Design the load arm for a lift's fork, two to a fork and 3,000 a year.

1. It runs forward from a rear member of rectangular tube, 38 mm deep and 64 mm high, with 3 mm walls and ends mitred at 45 degrees, and forms a square outer corner with it.
2. It must support loads to at least 550 mm ahead of that member's front face.
3. Its share of the load is 1,450 N, 355 mm ahead of that face. The proof test adds half as much again.
4. Loads lie on its upper face or, when the fork is turned over, on the lower one.
5. It slides under ducts and boxes on building sites, in dust and rain.

The moment at the rear member is 1,450 N x 355 mm = 515 N·m. Box tube of 38 x 64 x 3 mm in S355, standing on its narrow side, takes this at about 56 MPa, or 84 MPa in the proof test. Solid bar would only add weight to every lift. The tube matches the rear member, so the walls line up at the weld, and its flat upper and lower faces serve either way up.

The rear end is mitred at 45 degrees and the front is sawn square. Over the outer face it is 623 mm long, which leaves 585 mm ahead of the rear member. The front end stays open, so water can run out. A 13 mm hole crosses both side walls 57 mm from the tip. The arm is powder coated with the finished fork.

CAD program (CadQuery, mm):

```python
"""Tine, forward along z, with y upright.

The origin is on the rear member's centre line, 19 mm behind its front face.
"""

import cadquery as cq

TUBE_WALL = 3
TUBE_CORNER = 1.5
FORK_TUBE = (38, 64)
FORK_L = 623
FORK_HOLE_AT = 57
FORK_HOLE_D = 13

width, depth = FORK_TUBE
length = FORK_L - width / 2


def bar(size, corner):
    """Rounded bar along z, overlong at the mitred end."""
    return (
        cq.Workplane("XY", origin=(0, 0, -width))
        .rect(*size)
        .extrude(length + width)
        .edges("|Z")
        .fillet(corner)
    )


# Stock tube along z
outer = bar(FORK_TUBE, TUBE_CORNER * TUBE_WALL)
inner = bar(
    (width - 2 * TUBE_WALL, depth - 2 * TUBE_WALL),
    (TUBE_CORNER - 1) * TUBE_WALL,
)

# 45 degree mitre through the origin
mitre = (
    cq.Workplane("XZ")
    .polyline([(-depth, depth), (depth, -depth), (-depth, -depth)])
    .close()
    .extrude(depth, both=True)
)

# Cross hole through both walls
cross_hole = (
    cq.Workplane("YZ")
    .center(0, length - FORK_HOLE_AT)
    .circle(FORK_HOLE_D / 2)
    .extrude(width, both=True)
)

result = outer.cut(inner).cut(mitre).cut(cross_hole)
```
